The back of a small battery cart needs a closing panel that carries its two electrical fittings. Heights are from the ground, and widths from the cart's centre.
- Two slotted 20 mm posts (M5 sliding nuts) stand 220 mm either side of centre, from 178 to 280 mm high. Their rear faces are the datum plane.
- The battery is 330 mm wide, reaches from 181 to 274 mm high and ends 2 mm in front of that plane. It must slide out backward.
- An isolator and a charge socket, both for 22 mm panel holes, have nuts 28 mm across flats and reach 36 mm in from the panel's outer face.
- Crop is raked out over a sill that ends 281 mm up and 20 mm in front of the plane. None may fall on the battery.
- Nothing may stand more than 65 mm behind the plane.
- Outdoor use; 10 a year.

The panel has to come off quickly, because the battery leaves through the space that it closes. I make it one piece of 2 mm 5052, laser-cut with two bends, held by four M5 screws in the post slots.

The fittings can't sit behind the battery's width, so they go beside it. Between the battery's side at 165 mm and the post at 210 the middle is 187.5, and I put the 22.3 mm holes at 188. A 28 mm nut fits there.

At the top the sheet folds forward into a ledge, 279 mm high and ending 19 mm in front of the datum plane. That leaves 2 mm under the sill and 1 mm before it, so raked petals land on the ledge. The ledge stops 208 mm from centre at each end to clear the posts. Below 205 mm the sheet slopes out and down to 147 mm, and stays within 53 mm of the plane. The long cut edges are broken by 0.3 mm for the hands that lift it off. Left square, the two bottom corners would stick out where they can cut a shin or a hand, and the edge break would skip their 2 mm edges. So I round them to a 10 mm radius in the laser-cut blank, and the edge break runs on round them.

CAD program (build123d, mm):

```python
"""Switch panel."""

import math
from functools import cache
from build123d import *

CLEAR = {3: 3.4, 4: 4.5, 5: 5.5, 6: 6.6, 8: 9}
EDGE_BREAK = 0.3  # brushed off the cut edges that a hand meets, on pieces that are too large for the tumbler
BAR = 20
FRAME_W = 460
SIDE_Y = (FRAME_W - BAR) / 2
PLATE = 2  # switch panel
PANEL_TOP, PANEL_LEDGE, PANEL_KNEE, PANEL_TOE, PANEL_SCREW_Z = 279, 19, 205, (52, 58), (222, 258)  # the ledge keeps what is raked from the bin off the battery
PANEL_CORNER = 10  # the two bottom corners stick out where shins and hands pass
CHARGE_Y = 188
ISOLATOR_Y = -188
SWITCH_Z = 250
SWITCH_HOLE = 22.3
APRON_W = 416
Z = Vector(0, 0, 1)
CUT = Mode.SUBTRACT
BOTH = (-1, 1)


def block(xs, ys, zs, mode=Mode.ADD):
    with Locations((min(xs), min(ys), min(zs))):
        Box(*(abs(b - a) for a, b in (xs, ys, zs)), align=Align.MIN, mode=mode)


def span(size, middle=0):
    return middle - size / 2, middle + size / 2


def pierce(points, d, start, end, plane=Plane.XY, mode=CUT):
    """Round holes (or bosses) at points of a plane."""
    with BuildSketch(plane.offset(start)) as rounds:
        with Locations(*points):
            Circle(d / 2)
    extrude(rounds.sketch, end - start, dir=plane.z_dir, mode=mode)


def fold(points, thickness, start, end, plane):
    """Bent sheet along a middle line, with an inside radius of one thickness."""
    line = [Vector(*p) for p in points]
    ways = [(b - a).normalized() for a, b in zip(line, line[1:])]
    normals = [Z.cross(w) for w in ways]
    mitres = [normals[0], *((a + b) / (1 + a.dot(b)) for a, b in zip(normals, normals[1:])), normals[-1]]
    sides = {s: [p + m * s * thickness / 2 for p, m in zip(line, mitres)] for s in BOTH}
    with BuildSketch(plane.offset(start)) as section:
        Polygon(*sides[-1], *sides[1][::-1], align=None)
        for k, (a, b) in enumerate(zip(ways, ways[1:]), 1):
            for s in BOTH:
                fillet(section.vertices().sort_by_distance(sides[s][k])[0], thickness if s * a.cross(b).Z > 0 else 2 * thickness)
    extrude(section.sketch, end - start, dir=plane.z_dir)


def break_edges(part, thickness, size, longer=10):
    """Breaks the straight cut edges of a sheet that are longer than so much; size 0 leaves them as the laser does."""
    rims = [f for f in part.faces().filter_by(GeomType.PLANE) if any(math.isclose(e.length, thickness, abs_tol=0.001) for e in f.edges())]
    if size:
        chamfer([e for f in rims for e in f.edges().filter_by(GeomType.LINE) if e.length > longer], size)


SIDE = Plane.XZ  # x and z as they are; its normal points to -y
END = Plane.YZ  # y and z as they are; its normal points to +x


@cache
def make_switch_panel(edge=EDGE_BREAK):
    """x = 0 lies on the back of the frame. It comes off on four screws, and the battery slides out behind it."""
    ledge = PANEL_TOP - PLATE / 2
    with BuildPart() as part:
        fold([(PANEL_LEDGE, ledge), (-PLATE / 2, ledge), (-PLATE / 2, PANEL_KNEE), (-PANEL_TOE[0], PANEL_KNEE - PANEL_TOE[1])], PLATE, *span(FRAME_W), SIDE)
        for s in BOTH:
            block((-PLATE, PANEL_LEDGE), (s * APRON_W / 2, s * FRAME_W / 2), (PANEL_TOP - 3 * PLATE, PANEL_TOP), CUT)
        pierce([(s * SIDE_Y, z) for s in BOTH for z in PANEL_SCREW_Z], CLEAR[5], -PLATE, 0, END)
        pierce([(y, SWITCH_Z) for y in (CHARGE_Y, ISOLATOR_Y)], SWITCH_HOLE, -PLATE, 0, END)
        fillet(part.faces().sort_by(Axis.Z)[0].edges().sort_by(SortBy.LENGTH)[:2], PANEL_CORNER)
        break_edges(part, PLATE, edge)
    return part.part


result = make_switch_panel()
```
